Between uses, a vacuum pump's inlet must be kept free of dust. We need a push-on cover for its steel hose spigot.

- Spigot, measured down from its mouth: 28 mm in diameter at the edge, widening to 30 mm at 3 mm depth, straight to 17 mm, then narrowing to a 28 mm neck at 20 mm.
- A flange lies 42 mm below the mouth.
- The cover goes on and comes off by hand, without tools, several times a week.
- It must stay on while the pump is carried, but it never has to hold a vacuum.
- It meets traces of mineral oil.
- Quantity: 3,000 a year.

A cover that grips by its own stretch needs no other fastening, so I press it in NBR, which stands oil.

The bore is 29.6 mm on a 30 mm spigot. That 0.4 mm is a stretch of 1.4%, enough to hold the cap's small weight and still easy to pull. The skirt is 20.5 mm deep, so it covers the whole straight length and ends over the neck, well clear of the flange.

The skirt's wall is 2.2 mm and the top 2.5 mm. They are nearly equal, so the rubber cures evenly.

The top is 36 mm across, 1 mm proud of the 34 mm skirt all round, which gives the fingertips an edge to pull on. Its upper edge is rounded by 1 mm. The bore is plain, so the cap strips straight off its core.

The model, in build123d:

```python
"""Inlet cap."""

from build123d import *

INLET_D = 30
INLET_CAP = (34, 23, 36)
CAP_TOP = 2.5
CAP_GRIP = 0.4


def level(points, z):
    return [(u, v, z) for u, v in points]


def rod(d, z0, z1, at=((0, 0),), mode=Mode.ADD):
    with Locations(*level(at, (z0 + z1) / 2)):
        Cylinder(d / 2, abs(z1 - z0), mode=mode)


def bore(d, z0, z1, at=((0, 0),)):
    rod(d, z0, z1, at, Mode.SUBTRACT)


def cap(spigot, skirt, height, lip):
    """A dust cap, with z = 0 on the mouth that it closes; it is stretched over its spigot."""
    with BuildPart() as p:
        rod(lip, 0, CAP_TOP)
        fillet(p.edges().sort_by(Axis.Z)[-1], 1)
        rod(skirt, CAP_TOP - height, 0)
        bore(spigot - CAP_GRIP, CAP_TOP - height, 0)
    return p.part


result = cap(INLET_D, *INLET_CAP)
```
